Cover for the sealed electrics of a pool cleaner, which hold lithium cells; 50,000 a year. Datum: centre of the sealing plane, z up, mm.

- Housing below: mouth 173 x 80 with 8 mm corners, flange 204 x 112, with a 3 mm rubber ring in a 2.3 groove on a 180 x 88 line. Twelve 3.5 tapping screws come from below at (±97.5, ±21), (±80, ±51.5), (±27, ±51.5).
- Inside: battery cradle 117 x 73 up to z 17, board plugs up to z 43.5, wires out to x ±64.
- A switch magnet swings in a cup with its underside at z 49, and a sensor inside must feel it.
- Charging socket at (-49, 0), seated at z 66: 20 mm flange with flats 17 apart, O-ring 10 x 1.5, M8 tail with nut.
- 4 mm light rod with O-ring at (-25, 0).
- The unit hangs from bosses at (±54, ±64), z 30, by 3.5 tapping screws from below.
- Handle pegs press down at (-74, ±44), z 35.5, 70 N each.
- Water outside at 0.2 bar.

Lithium cells call for a flame-retardant grade, and the lid must be stiff and tight, so I mould it in PC-ABS V0 with 3 mm walls.

A hood rises over battery and board. Plugs and magnet leave a narrow band for its roof: inside at z 45, outside at z 48. Plastic lets the magnet's field through, so no shaft has to. The roof spans 76 mm, and 0.2 bar bends it with about 0.5 x 0.02 x (76 / 3)² = 6.4 MPa.

The flat flange squeezes the rubber ring by 23%. The twelve screws end in blind posts outside the ring, so none opens a way in. The four hangers are hollow posts outside it too, with webs to the hood.

A tower carries the socket. Its pocket has two flats, which take the torque of the cap, and a groove for the O-ring. Two cross-shaped posts end 0.25 mm under the handle's pegs. Each round peg bears along one arm of its cross, about 9.4 x 1.4 mm, which sees 70 / 13 = 5 MPa.

CAD program (build123d, mm):

```python
"""Lid. The sealing plane, which is z 0 in the brief, lies here at z = 158 (CASE_RIM)."""

import functools
import math
from build123d import *

DRAFT = 1
FINE = 0.5  # draft of ribs, bores and deep walls
PLAY = 0.25  # running play of moulded pieces
CASE_X = 86
CASE_Y = 40
CASE_RIM = 158
CASE_WALL = 3
FLANGE_X = 102
FLANGE_Y = 56
LID_SCREWS = [(sx * x, sy * y) for x, y in ((97.5, 21), (80, 51.5), (27, 51.5)) for sx in (1, -1) for sy in (1, -1)]
HOOD_X, HOOD_Y, HOOD_TOP = 68, 38, 206
HANGERS = [(x, y) for x in (54, -54) for y in (64, -64)]
HANGER_Z = 188
PILOT_35 = 2.8
CLEAR_35 = 3.9
CAP_X = -49
NECK_D = 20
SOCKET_Z, SOCKET_FLOOR, SOCKET_FLATS, TOWER_TOP = 224, 3.5, 17, 227  # the socket's seat in the lid
SOCKET_RING = (10, 1.5)
SQUEEZE = 0.22
LAMP_X = -25
LAMP_D = 4
LAMP_GLAND = (6.5, 2.1)
GRIP_ROOT = (-93, 202.5)
GRIP_RISE = 11.5
GRIP_Y = 44
GRIP_PEG = (5, 24)
REST_X = -74  # posts on the lid carry the pegs' tips when the cleaner hangs from the handle
BOTH = (Rot(0, 0, 0), Rot(0, 0, 180))  # the two ends, or the two sides
GRIP = Plane((GRIP_ROOT[0], 0, GRIP_ROOT[1]), x_dir=(-math.cos(math.radians(GRIP_RISE)), 0, math.sin(math.radians(GRIP_RISE))), z_dir=(math.sin(math.radians(GRIP_RISE)), 0, math.cos(math.radians(GRIP_RISE))))


def lean(height, draft=DRAFT):
    return height * math.tan(math.radians(draft))


def post(at, d, z0, z1, draft=FINE):
    """A boss or core pin, d across at z0, that thins toward z1."""
    plane, high = Plane((*at, z0), x_dir=(1, 0, 0), z_dir=(0, 0, z1 - z0)), abs(z1 - z0)
    return Solid.make_cone(d / 2, d / 2 - lean(high, draft), high, plane) if draft else Solid.make_cylinder(d / 2, high, plane)


def block(x0, x1, y0, y1, z0, z1, r=0, draft=FINE):
    """A wall, rib or pocket of that size at z0, with corner radius r, that thins toward z1."""
    if draft < 0:
        more = lean(abs(z1 - z0), -draft)
        return block(min(x0, x1) - more, max(x0, x1) + more, min(y0, y1) - more, max(y0, y1) + more, z1, z0, r and r + more, -draft)
    with BuildPart() as part:
        with BuildSketch(Plane(((x0 + x1) / 2, (y0 + y1) / 2, z0), x_dir=(1, 0, 0), z_dir=(0, 0, z1 - z0))):
            RectangleRounded(abs(x1 - x0), abs(y1 - y0), r) if r else Rectangle(abs(x1 - x0), abs(y1 - y0))
        extrude(amount=abs(z1 - z0), taper=draft)
    return part.part.solid()


def turned(*outline):
    """A ring or pin from its (radius, z) outline."""
    with BuildPart() as part:
        with BuildSketch(Plane.XZ):
            with BuildLine():
                Polyline(*outline, close=True)
            make_face()
        revolve(axis=Axis.Z)
    return part.part.solid()


def both(*shapes):
    return [turn * shape for turn in BOTH for shape in shapes]


def four(*shapes):
    return both(*shapes, *(shape.mirror(Plane.YZ) for shape in shapes))


def over_grip(z):
    """All that lies above that height over the handle's plane."""
    return GRIP * block(-60, 120, -80, 80, z, z + 80, draft=0)


def ring_groove(bore, cord):
    """In a face that is clamped shut: takes an O-ring, which the water presses against the inner wall."""
    r, wide, deep = bore / 2, 1.4 * cord, cord * (1 - SQUEEZE)
    return turned((r + 0.1, 1), (r + 0.1, 0), (r + 0.13, -deep), (r + wide, -deep), (r + wide + 0.03, 0), (r + wide + 0.03, 1))


def socket_flange(play, z0, z1, draft=0):
    """Round with two flats, which take the torque of the cap."""
    return post((0, 0), NECK_D + play, z0, z1, draft) & block(-NECK_D, NECK_D, -(SOCKET_FLATS + play) / 2, (SOCKET_FLATS + play) / 2, z0, z1, draft=draft)


@functools.cache
def make_lid():
    plate, wall = CASE_RIM + CASE_WALL, CASE_WALL
    with BuildPart() as lid:
        with BuildSketch(Plane.XY.offset(CASE_RIM)):
            RectangleRounded(2 * FLANGE_X, 2 * FLANGE_Y, 16)
            for x, y in HANGERS:
                with Locations((x, y - math.copysign(6, y))):
                    SlotOverall(30, 18, rotation=90)
        extrude(amount=wall)
        add(block(-HOOD_X - wall, HOOD_X + wall, -HOOD_Y - wall, HOOD_Y + wall, CASE_RIM + 1, HOOD_TOP, 9, DRAFT))
        add(block(-CASE_X - 0.25, CASE_X + 0.25, PLAY - CASE_Y, CASE_Y - PLAY, CASE_RIM, CASE_RIM - 3, 8, 5))  # spigot
        add(block(1.6 - CASE_X, CASE_X - 1.6, -HOOD_Y - 0.1, HOOD_Y + 0.1, CASE_RIM, CASE_RIM - 4, 6.3, -DRAFT), mode=Mode.SUBTRACT)
        add(post((CAP_X, 0), NECK_D + 4.6, HOOD_TOP - 1, TOWER_TOP, DRAFT))  # tower of the charging socket
        add([post(at, 7.2, CASE_RIM + 1, CASE_RIM + 12) for at in LID_SCREWS])
        add([post(at, 14, CASE_RIM + 1, HANGER_Z, DRAFT) for at in HANGERS])
        add(four(block(HOOD_X + 2, CASE_X + 4, 9, 10.6, plate - 1, plate + 7)))  # ribs
        add(four(block(HANGERS[0][0] - 1, HANGERS[0][0] + 1, HOOD_Y + 1, HANGERS[0][1] - 5.5, plate - 1, HANGER_Z - 6)))  # webs that tie the hangers to the hood
        add([Pos(REST_X, side * GRIP_Y) * block(-x, x, -y, y, plate - 1, HOOD_TOP) - over_grip(-GRIP_PEG[0] - PLAY) for side in (1, -1) for x, y in ((1, 5), (5, 1))])  # rests for the handle's pegs
        add(block(-HOOD_X, HOOD_X, -HOOD_Y, HOOD_Y, CASE_RIM - 0.1, HOOD_TOP - wall, 6, DRAFT), mode=Mode.SUBTRACT)
        add(post((CAP_X, 0), NECK_D - 0.6, HOOD_TOP - wall - 1, SOCKET_Z - SOCKET_FLOOR), mode=Mode.SUBTRACT)
        add(Pos(CAP_X, 0) * socket_flange(0.2, SOCKET_Z, TOWER_TOP + 1, -DRAFT), mode=Mode.SUBTRACT)
        add(Pos(CAP_X, 0, SOCKET_Z) * ring_groove(*SOCKET_RING), mode=Mode.SUBTRACT)
        add(post((CAP_X, 0), 8.1, SOCKET_Z - SOCKET_FLOOR - 1, SOCKET_Z + 0.5, -FINE), mode=Mode.SUBTRACT)
        add(post((LAMP_X, 0), LAMP_GLAND[0], HOOD_TOP - LAMP_GLAND[1], HOOD_TOP + 1, -FINE), mode=Mode.SUBTRACT)  # for the light pipe's O-ring
        add(post((LAMP_X, 0), LAMP_D + 0.4, HOOD_TOP + 1, HOOD_TOP - 4, 0), mode=Mode.SUBTRACT)
        add([post(at, PILOT_35, CASE_RIM, CASE_RIM + 9.5) for at in LID_SCREWS], mode=Mode.SUBTRACT)
        add([post(at, 9.2, CASE_RIM - 1, HANGER_Z - wall, DRAFT) for at in HANGERS], mode=Mode.SUBTRACT)
        add([post(at, CLEAR_35, HANGER_Z + 1, HANGER_Z - 4, 0) for at in HANGERS], mode=Mode.SUBTRACT)
    return lid.part


result = make_lid()
```
